A plasma jet's copper electrode sits far forward in a ceramic tube, while its high-voltage supply arrives near the mounting face. This part carries the current between them and holds the electrode.

Datum: mounting face, z forward.
- Supply: a sprung contact pin presses from the side at z 21, 3 mm from the axis.
- Insulator: a 6.8 mm hole from z 13, widening to a 12.03 mm seat from z 29.5 to z 50. A 5 mm insulating pin crosses it at z 41, 330°.
- Electrode: back face at z 156, with an M8 thread 15 mm deep. It is centred by the tube and is replaced often, at 3 N m.
- Tube: 34 mm bore. Air flows along it past this part.

Dry air, warm toward the front. 1,500 robots a year, one each.

The part must conduct, thread well and not seize in copper. Brass C360 does all three. It is drawn to 12 mm, so only the two ends are turned and most of the 154 mm length stays as delivered. 12 mm fits the insulator's seat and leaves 11 mm all round for the air.

The rear end is 6 mm across from z 14 to z 30. Its surface lies 3 mm from the axis, where the contact pin presses. Its shoulder stays 0.5 mm off the bottom of the insulator's seat, so that the cross pin alone sets the stem's place.

In front an M8 thread takes the electrode, which tightens against the 12 mm shoulder for good contact. The relief behind the thread is 6 mm across and the weakest place: 16 × 3,000 / (π × 6³) = 71 MPa in torsion, which the brass bears.

A reamed 5 mm cross hole at z 41 takes the insulating pin. It holds the stem lengthwise and keeps it from turning when an electrode is changed.

The part in CadQuery (millimetres):

```python
"""Electrode stem."""

import math
import cadquery as cq

STEM_D, STEM_SEAT, STEM_CONTACT, STEM_THREAD = 12, 30, (6, 14), (8, 1.25, 156, 168)
STEM = [
    (0, STEM_CONTACT[1]),
    (5, STEM_CONTACT[1]),
    (STEM_CONTACT[0], STEM_CONTACT[1] + 0.5),
    (STEM_CONTACT[0], STEM_SEAT),
    (STEM_D - 1, STEM_SEAT),
    (STEM_D, STEM_SEAT + 0.5),
    (STEM_D, 156),
    (8, 156),
    (8, 167),
    (6, 168),
    (0, 168),
]
STEM_PIN = 5
STEM_PIN_AXIS = cq.Plane(
    origin=(0, 0, 41),
    xDir=(math.cos(math.radians(60)), math.sin(math.radians(60)), 0),
    normal=(math.cos(math.radians(330)), math.sin(math.radians(330)), 0),
)

RELIEF = 3.15  # width of the thread reliefs

# turned profile, given as diameters and heights
stem = (
    cq.Workplane("XZ")
    .polyline([(d / 2, z) for d, z in STEM])
    .close()
    .revolve(360, (0, 0, 0), (0, 1, 0))
)

# thread relief
d, pitch, start, _ = STEM_THREAD
groove = (
    cq.Workplane("XY", origin=(0, 0, start))
    .circle((d + 1) / 2)
    .circle((d - 1.6 * pitch) / 2)
    .extrude(RELIEF)
)

# cross pin hole
pin_hole = cq.Workplane(STEM_PIN_AXIS).circle(STEM_PIN / 2).extrude(STEM_D, both=True)

result = stem.cut(groove).cut(pin_hole)
```
